A powered hand orthosis has four carriers round the forearm, and this part ties the four together; 20 are needed a year. Measured from the arm's axis, the carriers' flat undersides lie at 42.3 mm, facing 60°, 120°, 225° and 315°. Each has two countersunk M3 holes, 28 mm apart round the arm, in a 3 mm floor for screws 6 mm long; the midpoint of each pair is 17 mm off the flat's normal at 60° and 120°, and 5.5 mm off at 225° and 315°, in each case away from the other carrier of that two. Ledges under the carriers leave a 13.4 mm gap along the arm and are 3 mm deep, and foam pads are glued across ledges and part. The forearm inside is 88 by 63 mm. Two carriers hold three 87 g motors each, with up to 0.34 N m per motor.

One closed hoop reaches all four carriers and keeps their angles without adjustment. It is 13 mm wide, which leaves 0.2 mm on each side in the 13.4 mm gap, and 3 mm thick, so it ends flush with the ledges and the pads lie flat.

Each screw has 3 mm left beyond the carrier's floor, so eight 4 mm holes take M3 inserts 3 mm long.

Flats under the carriers are joined by arcs. At the two sides the outside radius is 14 mm: the flat then runs 36.9 mm from its normal, and the outermost insert, centred at 31 mm, still sits wholly on it. A 20 mm radius would end the flat at 29 mm. At the other two corners the flats can end sooner, so these are rounder, 36 and 29 mm.

It is printed solid in PETG with the arm's axis upright. The layers then run round the hoop, and bending does not pull them apart.

CAD program (build123d, mm):

```python
"""Rib."""

import math
from build123d import *

LEAD_IN = 0.4
BANKS = {"near": (120, 1, 11), "upper": (60, -1, 11), "lower": (225, -1, 22.5), "far": (315, 1, 22.5)}
BANK_R = 58
CARRIER_W = 51
CRADLE_R = 12.7
FLOOR_T = 3
FLOOR_N = -CRADLE_R - FLOOR_T
PLATE_T = 2.5
CARRIER_S = -PLATE_T - CARRIER_W / 2
RIB_SCREW_Y = 14
M3_INSERT_D = 4
RIB_T = 3
RIB_W = 13
RIB_CORNERS = (36, 14, 29)


def bank(name, x=0, s=0, n=0):
    roll, hand, stand = BANKS[name]
    return Rot(roll, 0, 0) * Pos(x, hand * (stand + s), BANK_R + n)


def bore(d, depth, lead=LEAD_IN):
    """A hole with its lead-in, down from z = 0."""
    with BuildPart(mode=Mode.PRIVATE) as hole:
        with BuildSketch(Plane.XZ):
            Polygon((0, 0), (d / 2 + lead, 0), (d / 2, -lead), (d / 2, -depth), (0, -depth), align=None)
        revolve(axis=Axis.Z)
    return hole.part


def drill(places, d, depth, lead=LEAD_IN):
    """The same hole at each of the places."""
    return [place * bore(d, depth, lead) for place in places]


def rib_outline(inset):
    """Flats under the four carriers, joined by arcs."""
    rolls, reach = sorted(roll for roll, _, _ in BANKS.values()), BANK_R + FLOOR_N - inset
    corners = []
    for a, b in zip(rolls, rolls[1:] + [rolls[0] + 360]):
        far = reach / math.cos(math.radians(b - a) / 2)
        corners.append((-far * math.sin(math.radians(a + b) / 2), far * math.cos(math.radians(a + b) / 2)))
    with BuildSketch(mode=Mode.PRIVATE) as outline:
        Polygon(*corners, align=None)
        for corner, radius in zip(corners, (*RIB_CORNERS, RIB_CORNERS[1])):
            fillet(outline.vertices().sort_by_distance(corner)[0], radius - inset)
    return outline.sketch


def rib_screws(x, n):
    return [bank(name, x, CARRIER_S + side * RIB_SCREW_Y, n) for name in BANKS for side in (-1, 1)]


width = RIB_W

with BuildPart(mode=Mode.PRIVATE) as rib:
    with BuildSketch(Plane.YZ):
        add(rib_outline(0))
        add(rib_outline(RIB_T), mode=Mode.SUBTRACT)
    extrude(amount=width)
    chamfer(rib.edges().group_by(Axis.X)[0] + rib.edges().group_by(Axis.X)[-1], LEAD_IN)
    add(drill(rib_screws(RIB_W / 2, FLOOR_N), M3_INSERT_D, RIB_T + 0.5, 0.3), mode=Mode.SUBTRACT)

result = rib.part
```
